Two eyes in a toy drone's face have to glow red, so that the pilot sees where the nose points. They're lit by two small lamps on a circuit board 3.2 mm below the deck. With y aft from the rotor centre and heights from the deck, the cover above leaves one window across the head from y -25 to -18.7, 2.8 mm high in front and 2.0 mm behind. The head's half width there grows from about 3 to 5.9 mm.

Light comes up through a hole in the 1.3 mm deck, from y -23.8 to -19.4, with a half width of 2 mm in front and 3.9 mm behind. The cover is screwed down over the piece. The drone will be dropped and crashed. Yearly need: 100,000.

One block can serve both eyes, because the window runs right across the head. That saves a second small piece to handle, and neither eye can fall inward.

Red polycarbonate colours the light and survives knocks better than brittle clear plastics. It is moulded in a polished cavity and gated on the rear face, which the cover hides.

The block follows the window with 0.1 mm of play, and its sides lean in 0.4 mm over 3 mm of height. Underneath, a rim 0.7 mm deep drops into the deck's hole and locates it, so it needs no glue or screw. The rim is 1 mm thick and hollow. The hollow runs on 1 mm into the block, which lets the light in closer to the eyes and thins the thickest part of the moulding.

CAD program (build123d, mm):

```python
"""Eye lens. Heights here count from the floor that the drone stands on; the deck lies at 33.2."""

import math
from functools import cache
from build123d import *

DECK = 33.2
EYE = [(-25, 36), (-18.7, 35.2)]  # y and top of its two ends
LIGHT_WELL = [(0, -23.8), (2, -23.8), (3.9, -19.4), (0, -19.4)]


def mirrored(half):
    """The closed outline of which this is the left half."""
    return [p for p in half if p[0]] + [p for p in half[-1:] if not p[0] and p[1] != half[-2][1]] + \
        [(-x, y) for x, y in reversed(half) if x] + [p for p in half[:1] if not p[0] and p[1] != half[1][1]]


def inset(points, by):
    """An anticlockwise outline with every side moved inward."""
    moved = []
    for before, here, after in zip(points[-1:] + points, points, points[1:] + points[:1]):
        a, b = ((Vector(q) - Vector(p)).normalized().rotate(Axis.Z, 90) for p, q in ((before, here), (here, after)))
        corner = Vector(here) + (a + b) * (by / (1 + a.dot(b)))
        moved.append((corner.X, corner.Y))
    return moved


def outline(points, plane):
    """A polygon on a plane, or level at that height."""
    with BuildSketch(plane if isinstance(plane, Plane) else Plane.XY.offset(plane)) as sketch:
        Polygon(*points, align=None)
    return sketch.sketch


def faceted(sections):
    """A ruled loft through polygons, whose flat sides are true planes."""
    body = Solid.make_loft([section.face().outer_wire() for section in sections], ruled=True)
    return Solid(Shell([Face(Wire.make_polygon([edge @ 0 for edge in side.outer_wire().order_edges()])) if side.is_planar else side for side in body.faces()]))


@cache
def eye_window(play=0.0):
    """Both eye openings, as one cut across the head."""
    (front, high), (rear, low) = EYE
    with BuildPart() as window:
        side = [(front + play, DECK - 1), (rear - play, DECK - 1), (rear - play, low - play), (front + play, high - play)]
        extrude(outline(side, Plane.YZ), amount=8, both=True)
    return window.part


@cache
def make_eye_lens():
    """Both eyes in one block, lit from below by two lamps on the board."""
    with BuildPart() as lens:
        face = mirrored([(0, EYE[0][0]), (3, EYE[0][0]), (5.9, EYE[1][0]), (0, EYE[1][0])])
        add(faceted([outline(face, DECK), outline([(x - math.copysign(0.4, x), y) for x, y in face], DECK + 3)]))
        add(eye_window(0.1), mode=Mode.INTERSECT)
        extrude(outline(inset(mirrored(LIGHT_WELL), 0.1), DECK), amount=-0.7)  # spigot
        extrude(outline(inset(mirrored(LIGHT_WELL), 1.1), DECK - 1), amount=2, mode=Mode.SUBTRACT)
    return lens.part


result = make_eye_lens()
```
